The camera of a small drone needs a housing that the user tilts with a fingertip from level to straight down. Origin: middle of the tilt axis; x along that axis, y forward, z up.

The camera module is an 8 × 8 mm block from y = −2.6 to 1.0, with a ø6.4 lens barrel reaching y = 7.8. Its flat cable, 6 mm wide and 0.2 mm thick, leaves to the rear. The drone's nose has two cheeks with inner faces at x = ±9.4. Each is 0.9 mm thick above the axis and 1.25 mm below it, and has a ø3.15 bore on the axis. A 3 × 1 mm O-ring at each end should rub on the cheek and hold the angle.

A fixed rib at z = 4.32, from y = 6.6 to 7.6, must stop the housing when level. Another stops it in the same way when it looks down. The deck lies 6.3 mm above the axis and the back wall 7 mm behind it. The deck has a window over the barrel, 16 mm wide and from y = −20 to 4.5, into which the cable rises when the camera looks down. The back wall stands only below the axis, and has a notch about 8 mm wide for the cable. The lens must not touch the ground or a table. We build 200,000 drones a year.

The housing is split along the axis into two identical halves, so one ABS mould makes both. Each half has a ø1.4 peg at x = 6.4 and a hole 0.08 mm larger at x = −6.4. Turned over, the halves find each other and are cemented.

The body is a barrel of 6.0 mm radius with 1.0 mm walls, which turns freely under the deck at 6.3 mm. Its ends lie at x = ±8.55, so each O-ring has slightly under 0.9 mm and is squeezed about 0.1 mm. Half trunnions of ø3 pass through the cheeks to x = ±10.7.

A snout of 4.3 mm radius surrounds the lens and is what meets the stop ribs. It ends at y = 8.8, a millimetre ahead of the lens. Its mouth narrows to about 5.2 mm, which keeps the barrel from sliding out. Ribs inside hold the block sideways and from behind, and a slot on the split lets the cable out.

The model, in build123d:

```python
"""Camera shell. Two of these, one turned over, close round the camera module."""

from math import atan2, cos, radians, tan
from build123d import *

WALL, STOUT_WALL = 0.9, 1.0
DRAFT = 2.0                 # default of lean(); no face of this part uses it
SHUT_OFF = 3.2              # edges of openings, where steel shuts on steel
RIB_DRAFT = 0.6             # ribs, bosses and cores
GLUE_GAP = 0.08             # round pegs that are cemented in
RECESS_X = 9.4
CAMERA_R, CAMERA_HALF, SNOUT_R, SNOUT_L, TRUNNION_D = 6.0, 8.55, 4.3, 8.8, 3.0
SENSOR, SENSOR_Y, BARREL_D, BARREL_Y, RIBBON_W = 8.0, (-2.6, 1.0), 6.4, 7.8, 6.0
CAMERA_PEG_X, CAMERA_PEG_D = 6.4, 1.4


def lean(height, angle=DRAFT):
    return abs(height) * tan(radians(angle))


def oblong(x0, x1, y0, y1, r=0.0):
    (x0, x1), (y0, y1) = sorted((x0, x1)), sorted((y0, y1))
    return [(x0, y0, r), (x1, y0, r), (x1, y1, r), (x0, y1, r)]


def sketch(corners, z=0.0, inset=0.0):
    """A face at height z through corners (x, y, radius), drawn in by inset."""
    if sum(a[0] * b[1] - a[1] * b[0] for a, b in zip(corners, [*corners[1:], corners[0]])) < 0:
        corners = corners[::-1]
    points, bends, edges = [Vector(x, y, z) for x, y, _ in corners], [], []
    for k, (point, (_, _, r)) in enumerate(zip(points, corners)):
        a, b = (point - points[k - 1]).normalized(), (points[(k + 1) % len(points)] - point).normalized()
        turn = atan2(a.cross(b).Z, a.dot(b))
        point = point + Vector(-a.Y - b.Y, a.X + b.X) * (inset / (1 + a.dot(b)))
        r = r and max(r - inset if turn > 0 else r + inset, 0.2)
        run = r * tan(abs(turn) / 2)
        bends.append((point - a * run, point + (b - a).normalized() * (r / cos(turn / 2) - r), point + b * run))
    for (start, middle, end), following in zip(bends, [*bends[1:], bends[0]]):
        if (end - start).length > 1e-6:
            edges.append(Edge.make_three_point_arc(start, middle, end))
        if (following[0] - end).length > 1e-6:
            edges.append(Edge.make_line(end, following[0]))
    return Face(Wire(edges))


def stepped(corners, *levels, mode=Mode.ADD):
    """One outline lofted through levels (z, inset): a drafted wall with its bevels."""
    return loft([sketch(corners, z, inset) for z, inset in levels], ruled=True, mode=mode)


def pad(corners, z0, z1, draft=RIB_DRAFT, inset=0.0, mode=Mode.ADD):
    """An outline drawn from z0 to z1, narrowing toward z1."""
    if not draft:
        return extrude(sketch(corners, z0, inset), z1 - z0, dir=(0, 0, 1), mode=mode)
    return stepped(corners, (z0, inset), (z1, inset + lean(z1 - z0, draft)), mode=mode)


def rib(corners, root, tip, mode=Mode.ADD):
    """A drafted rib that has its outline's size at the tip."""
    return pad(corners, root, tip, inset=-lean(tip - root, RIB_DRAFT), mode=mode)


def turned(profile, at=((0, 0),), mode=Mode.ADD):
    """A profile of (radius, z) revolved about an upright axis, at each of the places (x, y)."""
    with Locations(*at):
        add(Solid.revolve(Face(Wire.make_polygon([(r, 0, z) for r, z in profile])), 360, Axis.Z), mode=mode)


def boss(at, d, root, tip, draft=RIB_DRAFT, mode=Mode.ADD):
    """Round bosses of diameter d at their tips."""
    turned([(0, root), (d / 2 + lean(tip - root, draft), root), (d / 2, tip), (0, tip)], at, mode)


def hole(at, d, mouth, bottom, draft=0.0):
    """Cored holes of diameter d at their bottoms."""
    boss(at, d, mouth, bottom, draft, Mode.SUBTRACT)


def camera_skin(wall=0.0, mode=Mode.ADD):
    r, half = CAMERA_R - wall, CAMERA_HALF - wall
    edge = 0.8 - wall / 2
    barrel = [(-half, 0), (-half + 0.1, r - edge), (-half + 0.1 + edge, r), (half - 0.1 - edge, r), (half - 0.1, r - edge), (half, 0)]
    return revolve(Face(Wire.make_polygon([(x, y, 0) for x, y in barrel])), Axis.X, 180, mode=mode)


def half_round_y(profile, mode=Mode.ADD):
    """A profile of (radius, y) swept half a turn about the lens axis, above the seam."""
    return revolve(Face(Wire.make_polygon([(-r, y, 0) for r, y in profile])), Axis.Y, 180, mode=mode)


def camera_openings(mode=Mode.SUBTRACT):
    """The lens bore with its hood, and the ribbon's slot."""
    half_round_y([(0, 2), (BARREL_D / 2 + 0.08, 2), (BARREL_D / 2 + 0.08, BARREL_Y + 0.1), (2.6, BARREL_Y + 0.1), (2.65, SNOUT_L + 0.5), (0, SNOUT_L + 0.7)], mode)
    pad(oblong(-RIBBON_W / 2 - 0.1, RIBBON_W / 2 + 0.1, -7, -4.5), 0, 0.5, SHUT_OFF, mode=mode)


with BuildPart() as shell:
    camera_skin()
    half_round_y([(0, 2), (SNOUT_R, 2), (SNOUT_R, SNOUT_L - 0.5), (SNOUT_R - 0.5, SNOUT_L), (0, SNOUT_L + 0.1)])
    end = RECESS_X + WALL + 0.4
    for side in (1, -1):
        trunnion = [(CAMERA_HALF - 0.5, 0), (CAMERA_HALF - 0.5, TRUNNION_D / 2), (end - 0.3, TRUNNION_D / 2), (end, TRUNNION_D / 2 - 0.3), (end, 0)]
        revolve(Face(Wire.make_polygon([(side * x, y, 0) for x, y in trunnion])), Axis.X, 180)
    with BuildPart(mode=Mode.SUBTRACT):
        camera_skin(STOUT_WALL)
        for side in (1, -1):
            rib(oblong(side * (SENSOR / 2 + 0.1), side * (SENSOR / 2 + 1.3), -7, 7), CAMERA_R, 1.5, Mode.SUBTRACT)
            rib(oblong(side * 3.2, side * (SENSOR / 2 + 1), -7, SENSOR_Y[0] - 0.1), CAMERA_R, 1.5, Mode.SUBTRACT)
            rib(oblong(side * (CAMERA_PEG_X - 1.6), side * 9, -1.6, 1.6), CAMERA_R, 0, Mode.SUBTRACT)
    camera_openings()
    turned([(0, 0), (CAMERA_PEG_D / 2, 0), (CAMERA_PEG_D / 2, -1.7), (CAMERA_PEG_D / 2 - 0.25, -2), (0, -2)], [(CAMERA_PEG_X, 0)])
    hole([(-CAMERA_PEG_X, 0)], CAMERA_PEG_D + GLUE_GAP, 0, 2.6)

result = shell.part
```
